Under the steel lid of a power supply we need insulation against the mains parts below. Datum: the lid's left edge (x), the front panel at the inlet, 5 mm behind the one at the fan (y), and the underside of the lid's label recess (z), which spans x 4 to 75 and y 67 to 165.

A heat sink at mains potential lies 4.6 mm below, x 28 to 49, y 34 to 110. Its heat goes into the lid through a soft pad of 26 x 40 mm centred at x 38.5, y 90; leave that free.

Screw tabs begin at x 77.7. Two spring clips, 4.6 mm wide at x 14.4 and 33.2, are fixed under the lid from y 57 to 63. Their free ends reach forward to y 33 and dip up to 2.1 mm below datum when the clips are pressed flush with the lid. They must move freely and never face the sink bare.

Inside air reaches about 55 °C. 300,000 a year.

The liner is 0.4 mm flame-retardant polycarbonate film with an adhesive back, cut by a steel-rule die. The adhesive must stop at the crease, y 66: on the flap it would catch the spring clips. It sticks to the label recess and covers the lid from y 66 to 173.5 and x 3.5 to 76.7, which leaves 1 mm to the screw tabs. A window of 27 x 41 mm clears the heat pad by 0.5 all round.

Film stuck flat over the spring clips would hold them. So the sheet ends its flat part at y 66, 3 mm behind them, and goes on as a free flap. The flap is 46.5 mm wide and 35 long, which covers both clips and the front of the sink.

It is creased hot to slope down by 5°. At y 33 its upper face is about 2.9 mm below datum, under the dipped clips. At the sink's front end, y 34, its lower face still clears the metal by about 1.4 mm.

The part in OpenSCAD (millimetres):

```openscad
// Lid liner. Here z = 0 is the lower face of its flat part, 0.4 below the brief's datum. Stuck under the label's recess. Its flap slopes down between the clips and the live sink, so that the clips can give.

$fn = 96;

LOBE_R = 3.5;
TOP_SCREWS = [[81.2, 5.5], [81.2, 83], [81.2, 180], [48.6, 0]];
LABEL = [4, 67, 75, 165];
LINER_T = 0.4;
LINER_X = [2.5, 85.2];
LINER_Y = [25, 173.5];
FLAP_X = [11.5, 58];  // the lid liner's flap
FLAP_L = 35;
FLAP_DROP = 5;  // its slope in degrees
WEB = 5;
SINK_X = 41;
PLATE_W = 22;
PLATE_L = 36;
PLATE_Y = 90;
PLATE_X = SINK_X - WEB / 2;

crease = LABEL[1] - 1;
bend_r = 5 * LINER_T;
x0 = LINER_X[0] + 1;
x1 = TOP_SCREWS[0][0] - LOBE_R - 1;
eps = 0.01;

// A point of the flap's bend, in the YZ plane, at an angle in degrees from the crease.
function bend(r, angle) = [crease - r * sin(angle), r * cos(angle) - bend_r];

module rounded(size, r, center = false) {
    offset(r = r) offset(delta = -r) square(size, center = center);
}

module liner() {
    linear_extrude(LINER_T)
        difference() {
            translate([x0, crease]) rounded([x1 - x0, LINER_Y[1] - crease], 2);
            // open for the gap pad
            translate([PLATE_X, PLATE_Y]) rounded([PLATE_W + 5, PLATE_L + 5], 2, center = true);
        }
}

module flap() {
    slope = FLAP_L * [cos(FLAP_DROP), sin(FLAP_DROP)];
    steps = 5;
    translate([FLAP_X[0], 0, 0])
        rotate([90, 0, 90])
            linear_extrude(FLAP_X[1] - FLAP_X[0])
                polygon(concat(
                    [[crease + eps, 0]],
                    [for (i = [0:steps]) bend(bend_r, FLAP_DROP * i / steps)],
                    [
                        bend(bend_r, FLAP_DROP) - slope,
                        bend(bend_r + LINER_T, FLAP_DROP) - slope
                    ],
                    [for (i = [steps:-1:0]) bend(bend_r + LINER_T, FLAP_DROP * i / steps)],
                    [[crease + eps, LINER_T]]
                ));
}

union() {
    liner();
    flap();
}
```
